The lid of a pool robot is opened by reaching into a recess at its front edge. We want something above that recess for the fingers to pull on, which also carries a coloured grip under its front edge.

Take the hinge line as datum. The lid's roof is a sphere of 370 mm radius, centred 2 mm ahead of that line and 355 mm below it. The roof ends 166 mm ahead of the line, where it rounds off into a sloping front wall. The recess is cut into the foot of that wall and begins 181 mm ahead. A display lies beyond, its near edge 204 mm ahead; do not cover it.

The fingers need at least 20 mm of overhang. The lid is smoked polycarbonate and weighs less than 1 kg, so reckon with 10 N at the edge. It works under pool water, down to 2.5 m, and lies in full sun between runs. 30,000 a year.

Smoked PC matches the lid and welds to it. The piece is a 2.5 mm skin whose underside is the lid's own sphere, so it lies flat on the roof and parts on that same surface in the mould.

In plan it is a lens, 56 mm from front to rear. The front 37 mm stands free over the front wall and the recess, and stops short of the display. The other 19 mm lies on the roof and gives the weld its area. The lens is cut off at 90 mm to each side of the middle: its ends are then about 9 mm wide instead of thin points, which would chip and fill badly.

With 10 N spread over 100 mm of the edge, the overhang bends with 370 N mm. That is about 3.6 MPa in a 2.5 mm section, so it needs no ribs, and the underside stays free for the grip.

The part in CadQuery (millimetres):

```python
"""Lid brow. The front points to -y and z is up; the hinge line lies along x at y = 80, z = 248."""

import math
import cadquery as cq

THIN = 2.5  # the skin
DRAFT = 1  # degrees
ROOF_R, ROOF_Y, ROOF_Z = 370, 78, 263
BROW = (98, -88, -123, -66)  # half width, y of its ends, front and rear


def slope(degrees):
    return math.tan(math.radians(degrees))


def post(at, z0, z1, d, draft=DRAFT):
    """A round body: d across at z0, narrowing toward z1."""
    height = z1 - z0
    cone = cq.Solid.makeCone(d / 2, d / 2 - height * slope(draft), height, cq.Vector(at[0], at[1], z0))
    return cq.Workplane(obj=cone)


def roof(sunk):
    return cq.Workplane("XY").sphere(ROOF_R - sunk).translate((0, ROOF_Y, ROOF_Z - ROOF_R))


def brow_plan(z0, z1):
    """The brow's lens-shaped outline."""
    half, ends, front, rear = BROW
    radius = lambda y: (half**2 + (y - ends) ** 2) / (2 * abs(y - ends))
    return post((0, front + radius(front)), z0, z1, 2 * radius(front)).intersect(
        post((0, rear - radius(rear)), z0, z1, 2 * radius(rear))
    )


# a drafted block that trims the tips of the lens
width, depth, height = 2 * (BROW[0] - 8), 140, 245 - 190
narrowing = 2 * height * slope(DRAFT)
trim = (
    cq.Workplane("XY", origin=(0, -depth / 2, 190))
    .rect(width, depth)
    .workplane(offset=height)
    .rect(width - narrowing, depth - narrowing)
    .loft(ruled=True)
)

brow = brow_plan(190, 245).intersect(trim).intersect(roof(-THIN)).cut(roof(0))

result = brow
```
